- Job: close the rear bay of a service vehicle's body against rain and sun, above a steam generator.
- Datum: the middle of the body's width and the frame's rear face; distances run forward.
- It lies on a flat steel frame of 50 mm bars. The side bars' outer faces are 1,108 each side of the middle; cross bars are centred 25 and 1,405 forward.
- The next roof sheet ends 0.5 short of the bar's centre line at 1,405.
- Two hot pipes pass upward, both 560 right of the middle: a 200 flue at 275 and a 60 blow-off pipe at 675. Each may stand 10 off its place.
- Rubber flashings seal them. Their flat brims cover diameters 230 to 320 and 90 to 180.
- Nobody walks on it. It warms from 20 to 60 °C.
- Five a year.

The sheet only keeps weather out, so it can be light: 1.5 mm aluminium 5052, laser-cut flat, about 12 kg. It is 2,216 wide, flush with the side bars, and 1,404.5 long, which leaves a 1 mm seam to its neighbour over the middle of the bar.

The holes are 230 and 90. That is 15 mm of air round each pipe, enough for the 10 mm of misplacement, and their edges meet the inside of the flashings' brims.

There are no screw holes. Over 40 K the aluminium grows about 1 mm more than the steel across the width, half of it at each side. A soft foam tape on the bars takes that up and seals as well, where rows of screws would work loose in their holes and need sealing one by one.

The model, in CadQuery:

```python
"""Rear roof. The origin lies in the middle of the width, 5,202 forward of the frame's rear face, on the sheet's underside; y runs rearward, x to the left and z up."""

import cadquery as cq

BODY_X = 1108
BODY_Y = 602
BODY_L = 4600
BODY_END = BODY_Y + BODY_L
PLANT_L = 1405
PLANT_PITCH = 300
PLANT_BEARER_YS = [BODY_END - 125 - PLANT_PITCH * k for k in (3, 2, 1, 0)]
SKIN = 1.5
BAY_YS = [y + PLANT_PITCH / 2 for y in PLANT_BEARER_YS[:3]]
GENERATOR, FLUE_D, FLUE_Y, BLOW_OFF_D, BLOW_OFF_Y = (-560, BAY_YS[1]), 200, 300, 60, -100
STACK_PLAY = 15
STACKS = [(FLUE_D, (GENERATOR[0], GENERATOR[1] + FLUE_Y)), (BLOW_OFF_D, (GENERATOR[0], GENERATOR[1] + BLOW_OFF_Y))]

y0 = BODY_END - PLANT_L + 0.5

rear_roof = cq.Workplane("XY", origin=(0, y0, 0)).box(2 * BODY_X, BODY_END - y0, SKIN, centered=(True, False, False))
for d, at in STACKS:
    rear_roof = (
        rear_roof.faces(">Z").workplane(origin=(0, 0, 0))
        .pushPoints([at])
        .hole(d + 2 * STACK_PLAY)
    )

result = rear_roof
```
